An encoder body rides on a motor's shaft on its own bearings, and something must stop it from turning while it follows the shaft's 0.02 mm run-out and small movements lengthwise. About the shaft axis, the encoder offers two M2.5 threads on radius 18 mm at 0° and 180°, and the fixed motor shield two on radius 28.5 mm at 90° and 270°, on pads 9 mm across; both sets of faces are parallel and almost level. A 12 mm hub turns through the middle, and the housing around is 64 mm in the bore. Bearing drag is a few mN m, one counting step is 0.045°, and fitters must be able to turn the encoder by 10° each way before locking it. The yearly number is 1,500.

Stiff in turning and soft in every other direction calls for thin links that lie tangentially. The part is one flat piece of 0.3 mm hard spring stainless, laser-cut, with no tool to pay for.

A floating middle piece hangs on the encoder by two links and on the shield by two more, square to the first. Each link is 12.5 mm long and 1 mm wide. Sideways, a pair bends with 2 x 12EI/L³, about 58 N/mm, so 0.02 mm of run-out loads the encoder bearings with only 1.2 N. In turning, the links must stretch: about 1,600 N m/rad from the links alone. Even at half that, one counting step would take 0.6 N m, far above the drag.

The shield's ears have arc slots 20° long for the trim, and reach radius 31.3 mm, inside the housing. The 15 mm bore clears the hub by 1.5 mm.

The part in build123d (millimetres):

```python
"""Flexure. A floating middle piece hangs by two tangential links on the encoder, and by two more, square to them, on the shield.

The links are stiff against turning, and bend to follow the shaft sideways and lengthwise. The slots trim the commutation."""

import math
from build123d import *

CLEARANCE = {2.5: 2.9, 3: 3.4, 4: 4.5}
PAD_R = 28.5
FLEXURE_T, FLEXURE_BORE, FLEXURE_WAIST, FLEXURE_SLOT, FLEXURE_SCREW_R = 0.3, 15, 9, 20, 18
LINK_AT, LINK_W, LINK_FROM, LINK_TO, LINK_GAP = 19, 1, 3, 15.5, 1.1
FLEXURE_EAR_HALF, FLEXURE_EAR_FROM, FLEXURE_EAR_R = 7.8, 25, 31.3


def polar(radius, angle):
    return radius * math.cos(math.radians(angle)), radius * math.sin(math.radians(angle))


def circle_of(radius, count, start=0):
    return [polar(radius, start + 360 * k / count) for k in range(count)]


def repeated(corners, count):
    turns = [polar(1, 360 * k / count) for k in range(count)]
    return [(x * c - y * s, x * s + y * c, r) for c, s in turns for x, y, r in corners]


def rounded(corners):
    """For each corner: where its arc begins, its middle, where it ends, and its radius, negative for a turn to the right."""
    arcs = []
    for before, (x, y, r), after in zip(corners[-1:] + corners[:-1], corners, corners[1:] + corners[:1]):
        tip = Vector(x, y)
        back, on = (Vector(*before[:2]) - tip).normalized(), (Vector(*after[:2]) - tip).normalized()
        half = math.radians(back.get_angle(on)) / 2
        middle = tip + (back + on).normalized() * (r / math.sin(half) - r)
        arcs.append((tip + back * r / math.tan(half), middle, tip + on * r / math.tan(half), math.copysign(r, on.cross(back).Z)))
    return arcs


def outline(corners, z=0, holes=()):
    """A sketch of these corners at station z, with round holes (diameter, places)."""
    arcs = rounded(corners)
    with BuildSketch(Plane.XY.offset(z)) as sketch:
        with BuildLine():
            for (start, middle, end, r), following in zip(arcs, arcs[1:] + arcs[:1]):
                if r:
                    ThreePointArc(start, middle, end)
                Line(end, following[0])
        make_face()
        for d, places in holes:
            with Locations(*places):
                Circle(d / 2, mode=Mode.SUBTRACT)
    return sketch.sketch


FLEXURE_SCREWS = circle_of(FLEXURE_SCREW_R, 2)


def flexure_half():
    """From the waist round the encoder's ear and its link, then back along the other link and round the shield's ear."""
    near, far, root = LINK_AT - LINK_W / 2, LINK_AT + LINK_W / 2, LINK_W / 2
    ear_from, ear_to = FLEXURE_SCREW_R - LINK_FROM, FLEXURE_SCREW_R + LINK_FROM
    tip = math.sqrt(FLEXURE_EAR_R ** 2 - FLEXURE_EAR_HALF ** 2)
    return [(FLEXURE_WAIST, -FLEXURE_WAIST, FLEXURE_WAIST), (near - LINK_GAP, LINK_TO, root), (near, LINK_TO, root), (near, LINK_FROM, root),
            (ear_from, LINK_FROM, 1), (ear_from, -LINK_FROM, 1), (ear_to, -LINK_FROM, 1), (ear_to, LINK_FROM, root), (far, LINK_FROM, root),
            (far, far, 2), (LINK_FROM, far, root), (LINK_FROM, (far + FLEXURE_EAR_FROM) / 2, 1), (FLEXURE_EAR_HALF, FLEXURE_EAR_FROM, 1.5),
            (FLEXURE_EAR_HALF, tip, 1.5), (0, FLEXURE_EAR_R, FLEXURE_EAR_R), (-FLEXURE_EAR_HALF, tip, 1.5), (-FLEXURE_EAR_HALF, FLEXURE_EAR_FROM, 1.5),
            (-LINK_FROM, near, 1.5), (LINK_TO, near, root), (LINK_TO, near - LINK_GAP, root)]


with BuildPart() as flexure:
    with BuildSketch():
        add(outline(repeated(flexure_half(), 2), holes=[(FLEXURE_BORE, [(0, 0)]), (CLEARANCE[2.5], FLEXURE_SCREWS)]))
        with BuildLine(mode=Mode.PRIVATE) as middle:
            CenterArc((0, 0), PAD_R, 90 - FLEXURE_SLOT / 2, FLEXURE_SLOT)
        with PolarLocations(0, 2):
            SlotArc(middle.edges()[0], CLEARANCE[2.5], mode=Mode.SUBTRACT)
    extrude(amount=FLEXURE_T)

result = flexure.part
```
